A wire feeder of up to 6 kg with its cables rides on the elbow of a welding robot and must be held without letting welding current into the arm. Four pillars stand between a 4 mm steel shelf below and the feeder's 1.5 mm steel floor above, whose faces are 30 mm apart. They stand on a 136 × 50 mm rectangle, and the feeder's centre of mass lies up to 80 mm above their tops. At each pillar both sheets have a 5.5 mm hole on the same vertical line. The shelf's long edges are turned up to 8 mm below the feeder's floor. One of them stands 4 mm from the two nearest pillars, its bend begins right at their feet, and an M5 nut on it comes within 0.5 mm of one pillar. The open-circuit voltage can reach about 100 V. The elbow swings and tilts the feeder in every direction, among metal dust and spatter. With four to a robot, that makes 1,200 pillars a year.

The pillar must insulate, and it must also hold the feeder when it hangs sideways or upside down. Acetal does both and takes a thread well. I turn it from 24 mm rod, 30 mm long.

A through bolt would bridge the gap, so each end has its own M5 thread, 12 mm deep in a 13.5 mm hole. That leaves 3 mm of solid plastic between the holes as drawn, but only about 0.5 mm between the points that a common 118° drill leaves. It is the distance between the screws that insulates, not this web. Screws that enter about 10 mm stay about 10 mm apart and have two diameters of thread.

The loads are small. Hung sideways, each pillar takes 6 × 9.81 / 4 = 15 N across, or 0.44 N m at its foot, and the feeder's overhang pulls two of them with 6 × 9.81 × 80 / (2 × 50) = 47 N. The 24 mm diameter gives a broad foot, about 390 mm² round the screw hole, which keeps the pressure on the plastic low. The plain cylinder leaves 30 mm of surface between the two sheets, and has no ledges to hold metal dust. At the two pillars beside the shelf's turned-up edge, dust packed into the 4 mm gap would shorten that to 8 mm. This is still ample for 100 V, but a cloth hardly reaches in there, so the gap must be brushed out from the shelf's ends before dust bridges the rest.

The part in CadQuery (millimetres):

```python
"""Insulator."""

import cadquery as cq

PITCH = {3: 0.5, 4: 0.7, 5: 0.8, 6: 1.0, 8: 1.25, 10: 1.5, 12: 1.75, 14: 2.0, 20: 1.5, 25: 1.5}  # M20 and M25 are the fine threads of glands
LEAD_IN = 0.5

DECK_LEVEL = 88
FEEDER_FLOOR = 122
SHELF_THICK = 4


def tap_drill(size):
    return round(size - PITCH[size] + 0.01, 1)


def axial(piece, size, thread):
    """A tapped hole in the middle of each end."""
    for end in (">Z", "<Z"):
        piece = piece.faces(end).workplane(origin=(0, 0, 0)).cboreHole(tap_drill(size), size, thread, thread + 1.5)
    return piece


insulator = (
    cq.Workplane("XY")
    .circle(24 / 2)
    .extrude(FEEDER_FLOOR - DECK_LEVEL - SHELF_THICK)
    .faces("<Z or >Z")
    .edges()
    .chamfer(LEAD_IN)
)

result = axial(insulator, 5, 12)
```
